Please design the intermediate wheel of a small 6:1 epicyclic reducer. Three of them run between a sun of 18 teeth and a fixed ring of 90, all module 0.8 with a 20° pressure angle; the working faces are 20 mm wide. Each wheel's axis lies 21.6 mm from the sun's.

It turns on a drawn needle cup, 14 mm outside and 15 mm long, pressed into it. Hard washers 24 mm across stand on both sides, 20.2 mm apart.

Each mesh normally carries 292 N. Nothing in the train floats, so allow for one wheel taking the whole peak load of 1,157 N. The drive reverses, and every tooth is loaded on both flanks in each turn. Speed on the pin is 3,075 r/min, in ISO VG 68 oil. We need 450 a year.

The centre distance settles the teeth: 2 × 21.6 / 0.8 − 18 = 36, which also meshes with the ring of 90. The tip circle is 30.4 mm.

If one wheel takes everything, the root sees about 1,157 / (20 × 0.8 × 0.38) = 190 MPa, in both directions each turn. That and the contact pressure call for a hard skin on a tough core, so I use 16MnCr5. The blank is turned, hobbed, case-hardened and ground. Hobbing suits 450 a year, since a standard cutter makes them all.

The width is 20 mm, the full working face, which leaves 0.1 mm to each washer. The bore is 13.98, a light press for the needle cup. It leaves 6.4 mm of steel under the tooth roots, so the press hardly disturbs the teeth. The teeth are thinned by 0.05 mm for backlash, and their ends have 0.4 mm chamfers.

The model, in FreeCAD:

```python
"""Planet."""

import math
import FreeCAD as App
import Part
from FreeCAD import Vector

SEAT = 0.02
EDGE = 0.5
MODULE, PRESSURE_ANGLE, BACKLASH = 0.8, 20, 0.05
PLANET_TEETH = 36
GEAR_W = 20
NEEDLE_CUP = (10, 14, 15)


def polar(radius, degrees):
    return Vector(radius * math.cos(math.radians(degrees)), radius * math.sin(math.radians(degrees)), 0)


PLANET_D, PLANET_BORE = MODULE * (PLANET_TEETH + 2), NEEDLE_CUP[1] - SEAT
PLANET = [
    (PLANET_D / 2 - 0.4, 0),
    (PLANET_D / 2, 0.4),
    (PLANET_D / 2, GEAR_W - 0.4),
    (PLANET_D / 2 - 0.4, GEAR_W),
    (PLANET_BORE / 2 + EDGE, GEAR_W),
    (PLANET_BORE / 2, GEAR_W - EDGE),
    (PLANET_BORE / 2, EDGE),
    (PLANET_BORE / 2 + EDGE, 0),
]


def half_section(profile):
    """The face that a turned piece is revolved from."""
    points = [Vector(r, 0, z) for r, z in profile]
    return Part.Face(Part.makePolygon(points + points[:1]))


def tooth_outline(teeth, tip_d, root_d, thinning):
    """Involute teeth as flanks of four points each, going round; the first tooth's middle lies at 0 degrees."""
    pitch_r = MODULE * teeth / 2
    base_r = pitch_r * math.cos(math.radians(PRESSURE_ANGLE))

    def involute(r):
        angle = math.acos(min(base_r / r, 1))
        return math.tan(angle) - angle

    def half(r):
        return math.degrees((math.pi * MODULE / 2 - thinning) / (2 * pitch_r) + involute(pitch_r) - involute(r))

    radii = [root_d / 2, base_r, (base_r + tip_d / 2) / 2, tip_d / 2]
    return [[polar(r, 360 * k / teeth + side * half(r)) for r in radii[::-side]] for k in range(teeth) for side in (-1, 1)]


def toothed(flanks):
    edges = []
    for k, flank in enumerate(flanks):
        following = flanks[(k + 1) % len(flanks)][0]
        land = (flank[-1] + following).normalize() * following.Length
        if k % 2:
            edges += [Part.Arc(*flank[:3]).toShape(), Part.makeLine(*flank[2:])]
        else:
            edges += [Part.makeLine(*flank[:2]), Part.Arc(*flank[1:]).toShape()]
        edges.append(Part.Arc(flank[-1], land, following).toShape())
    return Part.Face(Part.Wire(edges))


def spur(teeth):
    return toothed(tooth_outline(teeth, MODULE * (teeth + 2) + 0.2, MODULE * (teeth - 2.5), BACKLASH))


blank = half_section(PLANET).revolve(Vector(0, 0, 0), Vector(0, 0, 1), 360)
# Turn the blank by half a pitch, so that its seam lies in a gap between two teeth
blank = blank.rotated(Vector(0, 0, 0), Vector(0, 0, 1), 180 / PLANET_TEETH)
planet = blank.common(spur(PLANET_TEETH).extrude(Vector(0, 0, GEAR_W)))

result = planet
Part.show(result)
```
